Please design the ring that locks a pinion's bearings into an aluminium gear housing. Depths count from the floor of the gear room. An M34 × 1.5 thread runs 13 mm deep and continues as a 32 mm bore. The first bearing's outer ring, 32 mm outside, faces you at 19.3 mm.

A sleeve of 16 mm turns in the centre, with an 18 mm shim against the bearing, and both must stay clear. The sleeve's shaft is in place before the ring goes in, and stands 24.5 mm above the floor. No part of the ring may stand above the floor, because gears run there. The ring holds against a thrust of up to 2.1 kN. It is set once on the bench, must be removable for a bearing change, and works in oil. 2,000 a year.

The bearing lies 6.3 mm beyond the end of the thread, so the ring has two steps. The first is 10 mm of M34 × 1.5. The second is a plain nose, 31.6 mm across and 8 mm long, that reaches down the bore to the outer ring. At 18 mm in all, the ring ends 1.3 mm below the floor.

Its 25 mm bore passes the shim with 3.5 mm all round, so it presses on the outer ring alone.

A slot 4.2 mm wide and 2 mm deep crosses the rear face for a tubular key with two 4 mm lugs, which needs no room at the side. At 32 mm outside and 17 mm inside, the key enters the thread's core and slips over the shaft and its sleeve. Ten millimetres of thread carry 2.1 kN easily, even in aluminium. Thread locker keeps the setting. C45 is turned, slotted and blackened.

The part in CadQuery (millimetres):

```python
"""J5 clamp ring. z = 0 is its slotted rear face, 1.3 below the floor of the gear room; +z runs down to the bearing."""

import cadquery as cq

THRUST_BEARING_OD = 32
CLAMP_M = 34  # major diameter of the fine thread
BORE = 25
THREAD_LENGTH = 10
LENGTH = 18
EDGE = 0.4
SLOT_W = 4.2
SLOT_DEPTH = 2

thread_r = CLAMP_M / 2
nose_r = (THRUST_BEARING_OD - 0.4) / 2
bore_r = BORE / 2

# (radius, z) along the outside and back along the bore, every outer corner chamfered
section = [
    (thread_r - EDGE, 0),
    (thread_r, EDGE),
    (thread_r, THREAD_LENGTH - EDGE),
    (thread_r - EDGE, THREAD_LENGTH),
    (nose_r, THREAD_LENGTH),
    (nose_r, LENGTH - EDGE),
    (nose_r - EDGE, LENGTH),
    (bore_r + EDGE, LENGTH),
    (bore_r, LENGTH - EDGE),
    (bore_r, EDGE),
    (bore_r + EDGE, 0),
]

ring = cq.Workplane("XZ").polyline(section).close().revolve(360, (0, 0, 0), (0, 1, 0))

# One slot straight across the rear face
ring_slots = cq.Workplane("XY").rect(40, SLOT_W).extrude(SLOT_DEPTH)

result = ring.cut(ring_slots)
```
